The fixed upright of a lift that raises a robot arm by 550 mm. Heights count from its lower end.

- Two 30 mm wide bars for the guide rails join its front, centred 105 mm either side of the middle, from 5 to 885 mm up.
- A foot plate joins the lower end; a cap at 885 mm carries the lift's drive.
- An electrical panel is held by three M5 screws on the middle of one side, at 100, 380 and 660 mm.
- Two limit sensors sit on the front, 56 mm from the middle toward that side, with M4 screws at 55, 85, 605 and 635 mm.
- The arm bends it forward with 1,170 N m and twists it with 450 N m. At 1.85 m reach, counted from the arm's turning axis 214 mm in front of the upright's middle, it may add 2 mm of droop.
- 200 a year, indoors.

Droop governs here, and twist rules out an open section. I choose rectangular S235 tube, 250 x 100 x 5 mm, sawn to 885 mm.

The 250 mm width takes both rail bars on one face. In the weaker direction the section has 6.1 million mm⁴. Forward bending then gives 1,170,000 / 122,000 = 9.6 MPa. With the carriage raised, about 725 mm of mast bends by 0.00066 rad, which is 1.4 mm at the arm's tip, 1.85 + 0.214 = 2.06 m away. The welded bars stiffen it further. The closed wall sees under 2 MPa from the twist.

The 5 mm wall also takes the seven small threads directly: three M5 in the narrow side and four M4 in the front, drilled and tapped in a jig. The tube itself needs no milling. What must be accurate is machined on the bars after welding.

The model, in OpenSCAD:

```openscad
// Mast. Its lower end is z = 0 and its front looks to -X; the heights in the constants count from the floor, MAST_Z below that end.

$fn = 96;
eps = 0.01;

DECK_Z = 240;
BACKPLATE_MAST_Z = [380, 660, 940];
STROKE = 550;
MAST_DEEP = 100;
MAST_WIDE = 250;
MAST_WALL = 5;
MAST_CORNER = 10;
MAST_TOP = 1165;
MAST_FOOT_T = 20;  // the pad under it is as large; both are faced after welding
// they see the nut bracket
LIMIT_Y = 56;
LIMIT_Z = 350;
LIMIT_SCREW_PITCH = 30;
MAST_Z = DECK_Z + 2 * MAST_FOOT_T;

// A place at this distance and angle from the z axis, looking outward.
module radial(radius, angle, z) {
    rotate([0, 0, angle])
        translate([radius, 0, z])
            rotate([0, 90, 0])
                children();
}

module drilled(d, depth) {
    translate([0, 0, -depth - eps])
        cylinder(d = d, h = depth + 2 * eps);
}

module rounded_rectangle(wide, deep, corner) {
    offset(r = corner)
        square([wide - 2 * corner, deep - 2 * corner], center = true);
}

module box_tube(wide, deep, wall, corner, long) {
    linear_extrude(height = long)
        difference() {
            rounded_rectangle(wide, deep, corner);
            rounded_rectangle(wide - 2 * wall, deep - 2 * wall, corner - wall);
        }
}

LIMIT_SCREWS = [
    for (z = [LIMIT_Z, LIMIT_Z + STROKE], side = [-1, 1])
        [LIMIT_Y, z + side * LIMIT_SCREW_PITCH / 2]
];

module mast() {
    difference() {
        box_tube(MAST_DEEP, MAST_WIDE, MAST_WALL, MAST_CORNER, MAST_TOP - MAST_Z);
        for (z = BACKPLATE_MAST_Z)
            radial(MAST_WIDE / 2, 90, z - MAST_Z)
                drilled(5, MAST_WALL);
        for (screw = LIMIT_SCREWS)
            translate([0, screw[0], 0])
                radial(MAST_DEEP / 2, 180, screw[1] - MAST_Z)
                    drilled(4, MAST_WALL);
    }
}

mast();
```
